A frame is wanted for the cable connectors on top of a servo drive: it carries the locking lever and the seat for the plug's seal. Datum: the lid's flat deck and the connector's centre, y along it.

- The insert, 16.6 x 32 with 3 mm corners, stands through the frame to 19 above the deck.
- Four M3 holes in the deck: (±5, ±23.4).
- Under the frame lies a rubber ring, 23.4 x 38.8 and 1.5 thick, to be pressed to 1.2.
- The plug presses on a foam ring, 3 wide, whose inside is 19.4 x 34.8 and whose underside is 6 above the deck.
- The lever's arms are 53.2 apart inside and turn on two grooved pins, 3 mm thick, along y at x 0, 4.5 up. The pins' tips reach y ±21.3.

Room across is 30. It is worked by hand and hosed down at times. 12,000 a year.

Thin walls and small steps in one compact piece point to zinc, which die-casts them cleanly and holds a grooved pin well. Only the two pin holes are drilled afterwards.

The frame is 25.6 x 52.6, so the lever's arms have 0.3 of play at each end. Its ends stand on the deck. Between them the underside is relieved by 1.2, which sets the rubber ring's squeeze whatever the screws do.

The foam ring lies on a ledge 6 up. Inside it a collar, about 0.9 thick, rises to 11.5. It keeps the foam in place and guides the plug, with 0.4 between it and the insert.

At each end a block rises to 7.5. It gives the pin's hole metal all round and carries the screw heads. The holes are 4.8 deep and run in between the two screws, with 1.6 or more of zinc on either side.

The model, in build123d:

```python
"""Connector frame."""

import math
from functools import cache
from build123d import *

DRAFT = 1.5
PORT_DECK_Z = 114
GASKET_WEB = 3
INSERT_W = 16.6
INSERT_L = 32
OPENING = (INSERT_W + 0.8, INSERT_L + 0.8)
GASKET_GAP = 1.2
FRAME_W, FRAME_L, FRAME_H, FRAME_FOOT, LEDGE_H, COLLAR_H, COLLAR_T = 25.6, 52.6, 7.5, 3.5, 6, 11.5, 1
FRAME_SPOTS = [(x, y) for x in (-5, 5) for y in (-23.4, 23.4)]  # over the deck's M3 holes; a driver reaches the screws past the open lever
PIVOT_Z = 118.5
PIVOT_D = 3
PIVOT_L = 8
PIVOT_TIP = 2.3
SPRING_GAP = 0.7
LEVER_T = 2
LEVER_PLAY = 0.3
UP = (Align.CENTER, Align.CENTER, Align.MIN)
CUT = Mode.SUBTRACT


def tan(degrees):
    return math.tan(math.radians(degrees))


def corner_arcs(points):
    """For each corner (x, y) or (x, y, radius) of a closed outline: where its arc starts, its middle and its end."""
    arcs = []
    for before, point, after in zip([points[-1], *points], points, [*points[1:], points[0]]):
        at, radius = Vector(point[:2]), point[2] if len(point) > 2 else 0
        if not radius:
            arcs.append((at, at, at))
            continue
        back, on = (Vector(before[:2]) - at).normalized(), (Vector(after[:2]) - at).normalized()
        half = math.radians(back.get_angle(on)) / 2
        reach = radius / math.tan(half)
        arcs.append((at + back * reach, at + (back + on).normalized() * (radius / math.sin(half) - radius), at + on * reach))
    return arcs


def profile(points, plane=Plane.XY):
    """A closed sketch through corners (x, y) or (x, y, radius)."""
    arcs = corner_arcs(points)
    edges = []
    for (start, middle, end), (onward, _, _) in zip(arcs, [*arcs[1:], arcs[0]]):
        if start != end:
            edges.append(Edge.make_three_point_arc(start, middle, end))
        if end != onward:
            edges.append(Edge.make_line(end, onward))
    with BuildSketch(plane) as sketch:
        add(Face(Wire(edges)))
    return sketch.sketch


def level(z):
    return Plane.XY.offset(z)


def rectangle(width, length, radius, at=(0, 0)):
    """The corners of a rounded rectangle."""
    return [(at[0] + sx * width / 2, at[1] + sy * length / 2, radius) for sx, sy in ((1, -1), (1, 1), (-1, 1), (-1, -1))]


def grown(points, by):
    """An anticlockwise outline, moved outward."""
    corners = []
    for before, point, after in zip([points[-1], *points], points, [*points[1:], points[0]]):
        a, b = (Vector(point[:2]) - Vector(before[:2])).normalized(), (Vector(after[:2]) - Vector(point[:2])).normalized()
        out = Vector((a + b).Y, -(a + b).X) * (by / (1 + a.dot(b)))
        radius = point[2] if len(point) > 2 else 0
        corners.append((point[0] + out.X, point[1] + out.Y, radius and max(radius + by * math.copysign(1, a.cross(b).Z), 0.2)))
    return corners


def drafted(points, start, end, draft):
    """A prism from one level to another, which narrows by the draft on its way (or widens, if that is negative)."""
    with BuildPart() as prism:
        loft([profile(points, level(start)), profile(grown(points, -abs(end - start) * tan(draft)), level(end))], ruled=True)
    return prism.part


def section(points):
    """A sketch through (radius, z) corners, to be revolved about z."""
    return profile(points, Plane.XZ)


def drilled(diameter, deep):
    """A blind hole that goes down from z = 0 and ends in the drill's point."""
    with BuildPart() as hole:
        revolve(section([(0, 0), (diameter / 2, 0), (diameter / 2, -deep), (0, -deep - diameter / 2 * tan(31))]), Axis.Z)
    return hole.part


CHANNEL_L, CHANNEL_DRAFT = OPENING[1] + 2 * GASKET_WEB + 0.6, 7  # the gasket lies in it
ARM_IN = FRAME_L / 2 + LEVER_PLAY
PIVOT_HEAD = ARM_IN + LEVER_T + SPRING_GAP
PIVOT_DEEP = FRAME_L / 2 - PIVOT_HEAD + PIVOT_L - (PIVOT_D - PIVOT_TIP) / 2 * tan(31)  # the pin's tip stops on the hole's cone


@cache
def connector_frame_casting():
    """Stands on the deck round a hybrid insert; its ledge bears the plug's gasket, and its end blocks the lever."""
    ledge = OPENING[1] / 2 + COLLAR_T + GASKET_WEB + 0.2
    with BuildPart() as frame:
        add(drafted(rectangle(FRAME_W, FRAME_L, 1.5), 0, FRAME_FOOT, DRAFT))
        add(drafted(rectangle(FRAME_W - 0.3, 2 * ledge + 1, 1.5), FRAME_FOOT, LEDGE_H, DRAFT))
        for side in (-1, 1):
            add(drafted(rectangle(2 * FRAME_SPOTS[-1][0] + 6.6, FRAME_L / 2 - ledge, 1, (0, side * (FRAME_L / 2 + ledge - 0.2) / 2)), FRAME_FOOT, FRAME_H, DRAFT))
        add(drafted(grown(rectangle(*OPENING, 3), COLLAR_T), LEDGE_H, COLLAR_H, 1))
        add(drafted(rectangle(*OPENING, 3), COLLAR_H, 0, -1), mode=CUT)
        add(drafted(rectangle(2 * FRAME_W, CHANNEL_L + 0.2, 0), 0, GASKET_GAP, CHANNEL_DRAFT), mode=CUT)
        with Locations(*FRAME_SPOTS):
            Cone(1.9, 1.7, FRAME_H, align=UP, mode=CUT)
    return frame.part


with BuildPart() as frame:
    add(connector_frame_casting())
    for side in (-1, 1):
        with Locations(Plane((0, side * FRAME_L / 2, PIVOT_Z - PORT_DECK_Z), z_dir=(0, side, 0))):
            add(drilled(PIVOT_D, PIVOT_DEEP), mode=CUT)

result = frame.part
```
